This part hangs a small gripper from its carrier and joins motor to gripper head. Datum: the head's top face is z = 0, the motor's axis x = y = 0, the carrier at +y.

The head is 30 mm wide with M2 threads at (±12.5, ±11). The motor stands above it: 20 mm square, 34 high with its encoder, M2 threads on a 16 mm square, a 15 mm pilot 1 mm long, and a shaft of up to 4 mm that passes down 7 mm. The head's face must stay free of screw heads round the motor.

The carrier's face is y = 19. Centred at z 18.5 it has a 6 mm pin, a 3 mm pin 6.5 above that, and M3 screws on a 12 mm square from behind. We want the same pattern on top, at z 40, centred on the axis, for other mountings.

Visitors may push up on the fingers with 50 N, on the axis. Ten a year; keep within 36 mm width.

A strip folded into a C runs under the motor, up behind it and over its top, so one sheet part offers both mounting faces. S355, 1.9 mm thick, is laser-cut and bent at 1.9 mm inside radius. It takes M3 threads directly.

A 50 N push acts 18 mm from the back wall. In the 20 mm wide lower bend that is 50 × 18 / (20 × 1.9² / 6) = 75 MPa, well under 355. Two 45° wings stiffen the back wall.

The top flange would block a motor coming from above, so a 5 mm slot runs from the 15.1 mm pilot hole to one side. The motor slides in with its shaft in the slot, then drops into the hole; 2.2 mm over the encoder allow the lift. Countersinks keep the four motor screws flush with the underside, so the head's face stays free.

Each pattern has a 6.02 mm hole for position and a 3.02 mm slot for angle, so pin spacing can't jam it. A laser doesn't hold 0.02 mm, so it cuts both undersize; after bending, the hole is reamed and the slot milled to width. The M3 threads are under four pitches long and want modest torque.

The model, in build123d:

```python
"""Gripper bracket."""

import math
from collections import namedtuple
from functools import cache
from build123d import *

UP = (0, 0, 1)
DOWN = (0, 0, -1)
BACK = (0, 1, 0)
FRONT = (0, -1, 0)
SIDES = (-1, 1)
CLEAR = {1.6: 1.8, 2: 2.2, 2.5: 2.7, 3: 3.4, 4: 4.5, 5: 5.5}
SUNK_HEAD = 2.24  # ISO 10642 head over thread diameter
EASY = 0.02
Bearing = namedtuple("Bearing", "bore outer width inner")
Frame = namedtuple("Frame", "size corner pitch screw pilot pilot_l front stack rear notch bore boss coil_d coil_l bearing hub land shaft_l")
GRIP_MOTOR = Frame(20, 2, 16, 2, 15, 1, 5.5, 9.5, 11, 8, 11, 0.8, 17.6, 2.5, Bearing(4, 9, 4, 5.6), 5, 3, 7)
HEAD_W = 30
HEAD_BACK = 19
HEAD_FRONT = 13.5
BULGE_R = 17
HEAD_R = 2
HEAD_HOLES = [(i * 12.5, j * 11) for i in SIDES for j in SIDES]
SHEET_T, BRACKET_H, BRACKET_BEND, TONGUE_W, TONGUE_L, TONGUE_R = 1.9, 40, 1.9, 20, 30, 4
WING_X, WING_L, WING_ANGLE, WING_Z, FOOT_BACK, SHAFT_SLOT = 10.3, 5, 45, (7, 33), 14, 5  # the wings reach across the brake's die
WING_R = 3
PATTERN, PATTERN_DROP, PATTERN_PILOT, KEY_AT, KEY_W, KEY_L = 12, 21.5, 6, 6.5, 3, 3.5
PATTERN_HOLES = [(i * PATTERN / 2, j * PATTERN / 2) for i in SIDES for j in SIDES]


def at(point, out=UP):
    """A place on a face whose normal is out."""
    return Location(Plane(point, z_dir=out))


def level(spots, z):
    return [(x, y, z) for x, y in spots]


def block(x0, x1, y0, y1, z0, z1, mode=Mode.ADD):
    with Locations(((x0 + x1) / 2, (y0 + y1) / 2, (z0 + z1) / 2)):
        Box(abs(x1 - x0), abs(y1 - y0), abs(z1 - z0), mode=mode)


def drill(points, out, d, depth):
    with Locations(*[at(p, out) for p in points]):
        Cylinder(d / 2, depth, align=(Align.CENTER, Align.CENTER, Align.MAX), mode=Mode.SUBTRACT)


def countersink(points, out, d, mouth):
    with Locations(*[at(p, out) for p in points]):
        Cone(d / 2, mouth / 2, (mouth - d) / 2, align=(Align.CENTER, Align.CENTER, Align.MAX), mode=Mode.SUBTRACT)


def sunk_hole(points, out, m, depth):
    drill(points, out, CLEAR[m], depth)
    countersink(points, out, CLEAR[m], SUNK_HEAD * m)


def rounded(w, d, r, z=0, centre=(0, 0)):
    with BuildSketch(Plane.XY.offset(z)) as sketch:
        with Locations(centre):
            RectangleRounded(w, d, r)
    return sketch.sketch


def motor_holes(frame):
    return [(i * frame.pitch / 2, j * frame.pitch / 2) for i in SIDES for j in SIDES]


def head_plan(back):
    """The head's outline from above, with the round bulge at its front; the bracket's foot follows it, and ends at y = back."""
    with BuildSketch() as plan:
        Circle(BULGE_R)
        with Locations((0, -BULGE_R)):
            Rectangle(HEAD_W - 2 * HEAD_R, BULGE_R, mode=Mode.INTERSECT)
        with Locations((0, (back - HEAD_FRONT) / 2)):
            RectangleRounded(HEAD_W, back + HEAD_FRONT, HEAD_R)
        fillet(plan.vertices().filter_by(lambda v: abs(v.Y + HEAD_FRONT) < 0.01 and abs(v.X) < HEAD_W / 2 - HEAD_R - 0.1), 4)
    return plan.sketch


def bent_strip(plane, start, heading, runs, thickness, radius):
    """The edge view of a bent sheet: straight runs, and left-hand bends in degrees between them; start lies on the outer face."""
    with BuildSketch(plane) as strip:
        point, way = Vector(start), Vector(heading)
        for k, run in enumerate(runs):
            inward = way.rotate(Axis.Z, 90)
            with BuildLine():
                if k % 2 == 0:
                    Polyline(point, point + way * run, point + way * run + inward * thickness, point + inward * thickness, close=True)
                    point += way * run
                else:
                    centre, first = point + inward * (radius + thickness), math.degrees(math.atan2(-inward.Y, -inward.X))
                    outer, inner = (CenterArc(centre, r, first, run) for r in (radius + thickness, radius))
                    Line(outer @ 0, inner @ 0)
                    Line(outer @ 1, inner @ 1)
                    point, way = outer @ 1, way.rotate(Axis.Z, run)
            make_face()
    return strip.sketch


@cache
def make_gripper_bracket():
    bend = BRACKET_BEND + SHEET_T
    tongue_root, middle = HEAD_BACK - bend, BRACKET_H - PATTERN_DROP
    with BuildPart() as bracket:
        extrude(head_plan(FOOT_BACK), SHEET_T)
        extrude(bent_strip(Plane.YZ, (0, 0), (1, 0), [tongue_root, 90, BRACKET_H - 2 * bend, 90, tongue_root], SHEET_T, BRACKET_BEND), TONGUE_W / 2, both=True)
        extrude(rounded(TONGUE_W, 2 * (TONGUE_L - HEAD_BACK), TONGUE_R, BRACKET_H - SHEET_T), SHEET_T)
        slant = math.radians(WING_ANGLE)
        tip = (WING_X + bend * math.sin(slant) + WING_L * math.cos(slant), HEAD_BACK - bend * (1 - math.cos(slant)) - WING_L * math.sin(slant))
        wings = bent_strip(Plane.XY.offset(WING_Z[0]), tip, (-math.cos(slant), math.sin(slant)), [WING_L, WING_ANGLE, 2 * WING_X, WING_ANGLE, WING_L], SHEET_T, BRACKET_BEND)
        extrude(wings, WING_Z[1] - WING_Z[0], dir=UP)
        fillet(bracket.edges().filter_by(lambda edge: abs(edge.length - SHEET_T) < 0.01 and abs(edge.center().X) > tip[0] - SHEET_T and edge.center().Z > SHEET_T), WING_R)
        drill([(0, 0, 0)], DOWN, GRIP_MOTOR.pilot + 0.1, SHEET_T)
        block(0, HEAD_W, -SHAFT_SLOT / 2, SHAFT_SLOT / 2, 0, SHEET_T, Mode.SUBTRACT)  # the motor slides in from the side
        drill(level(HEAD_HOLES, 0), DOWN, CLEAR[2], SHEET_T)
        sunk_hole(level(motor_holes(GRIP_MOTOR), 0), DOWN, 2, SHEET_T)
        for face in (Plane((0, 0, BRACKET_H), x_dir=FRONT, z_dir=UP), Plane((0, HEAD_BACK, middle), x_dir=UP, z_dir=BACK)):
            with BuildSketch(face):
                Circle((PATTERN_PILOT + EASY) / 2)
                with Locations(*PATTERN_HOLES):
                    Circle(1.5)
                with Locations((KEY_AT, 0)):
                    SlotOverall(KEY_L, KEY_W + EASY)
            extrude(amount=-SHEET_T, mode=Mode.SUBTRACT)
    return bracket.part


result = make_gripper_bracket()
```
